Under each hull of a small aluminium boat runs a tubular skid, on which the boat rests ashore. This part joins the skid's fore end to the keel.

- Datum: a point on the keel's flat underside, on the hull's centre line, above the middle of the joint.
- The skid is a 25 mm aluminium tube straight below the centre line. Its top is 12.2 mm under the datum and falls 2 degrees toward the stern. The tube runs on to 135 mm ahead of the datum, where a plug closes it.
- The keel is 2 mm aluminium sheet, and both neighbours can be welded. Its flat is 60 mm wide at the datum, with no frame above it, and narrows to a point 120 mm ahead, where the stem begins to rise.
- Load: 320 N upward at rest, three times that when the boat is set down hard, with half as much sideways at the tube's underside.
- The boat moves forward through weed, which must not hang on the joint.
- Fresh water, always submerged afloat.
- Quantity: 400 a year.

A flat plate on edge fills the gap and can be welded along both sides. It is laser cut from 5 mm 5052, which suits the aluminium keel and tube, and is painted with the hull.

The plate sits on the foremost 175 mm of the tube and ends 40 mm aft of the datum. A 5 mm pad lies between it and the keel. Its lower edge follows the tube's 2 degree fall, so its depth under the pad grows from 3.4 mm at the front to 8.6 mm at the back. Where it is lowest, one bead on each side joins tube, plate and pad.

Weed sets the plate's length. On a plate only 80 mm long, a sloped fore edge does not keep weed off: the tube runs on 95 mm ahead of its lower corner, so weed slides down into the corner between them and hangs there. So the plate runs forward to the tube's nose, and 5 mm on above the plug, whose end stands out so far and still goes in beneath it. It also reaches up to the stem, which rises at 41 degrees, and is welded to it. The fore edge starts on the stem, 170 mm ahead of the datum, and falls aft at 60 degrees to the nose, so that no slot stays open.

The sums count only the 80 mm about the datum, where the brief centres the joint. Upward load hardly matters to the plate: 960 N over 80 x 5 mm is 2.4 MPa. The sideways load decides. 480 N at the tube's underside, 32 mm below the pad, gives 15.4 N m. The root's section modulus is 80 x 5² / 6 = 333 mm³, so the stress is 46 MPa. A much thinner plate would leave little for the softened metal beside the weld.

The keel is weaker than the plate. At the keel, 37 mm above the tube's underside, the sideways load gives 17.8 N m. With the plate welded straight to it, half of that would bend the sheet on each side of the root: 8.9 N m on 80 x 2² / 6 = 53 mm³ is 167 MPa, and softened 5052 yields at about 90 MPa. Setting the boat down hard would dent the keel, even before the upward load is added. So the pad is 5 mm 5052 too, as wide as the keel's flat and welded all round, and carries the load out to the flat's edges. It runs forward until it is as narrow as the plate, 10 mm short of the keel's point, and so gives weed no ledge. The upward load adds at most 960 x 60 / 4 = 14.4 N m, so the pad bears 23.3 N m on 333 mm³, or 70 MPa. Nearer the nose the flat is narrower, and the upward load bends the pad less.

The plate is welded to the pad first, while both its sides are open, then both go onto the hull, and the tube comes last. The model below shows plate and pad as one piece.

CAD program (build123d, mm):

```python
"""Fore skid foot, drawn lying flat: from the datum x runs aft and y up; z runs across, with the hull's centre line at half the thickness."""

import math
from build123d import *

PLATE = 2  # thickness of the keel
KEEL = 200
SKID_D = 25
SKID_START = (235, 178)
SKID_FALL = 2
SKID_FEET, SKID_FOOT_L, SKID_FOOT_T = (370, 860), 80, 5
SKID_PAD_T = 5  # pad between the keel and the plate
FOREFOOT, CHINE = 250, 420  # the keel's flat begins in a point so far aft of the bow; from there the stem rises to the chine at the bow
FLARE = 123 / 490  # half the flat's width, for each mm aft of its point
NOSE, HEAD = -140, -170  # the plate's fore edge: its foot above the skid's plug, and its head on the stem
UP = (0, 0, 1)


def cos(degrees):
    return math.cos(math.radians(degrees))


def tan(degrees):
    return math.tan(math.radians(degrees))


def plate(thick, outline, *holes, corner=0):
    """A flat plate; holes are (diameter, centres)."""
    with BuildPart() as part:
        with BuildSketch() as sketch:
            Polygon(*outline, align=None)
            if corner:
                fillet(sketch.vertices(), corner)
            for d, centres in holes:
                with Locations(*centres):
                    Circle(d / 2, mode=Mode.SUBTRACT)
        extrude(amount=thick, dir=UP)
    return part.part


y = SKID_FEET[0]

drop = lambda along: SKID_START[1] + SKID_D / 2 / cos(SKID_FALL) - (y + along - SKID_START[0]) * tan(SKID_FALL) - KEEL + PLATE
half = SKID_FOOT_L / 2

point = FOREFOOT - y
tip = point + SKID_FOOT_T / 2 / FLARE  # here the flat is as wide as the plate is thick, and the pad begins
wide = FLARE * (half - point)
head = (HEAD, (point - HEAD) * (CHINE - KEEL) / FOREFOOT)

web = plate(SKID_FOOT_T, [(NOSE, drop(NOSE)), (half, drop(half)), (half, -SKID_PAD_T), (tip, -SKID_PAD_T), (tip, 0), (point, 0), head])
pad = plate(SKID_PAD_T, [(tip, -SKID_FOOT_T / 2), (half, -wide), (half, wide), (tip, SKID_FOOT_T / 2)])

with BuildPart() as foot:
    add(web)
    add(Location((0, 0, SKID_FOOT_T / 2), (90, 0, 0)) * pad)  # flat against the keel

result = foot.part
```
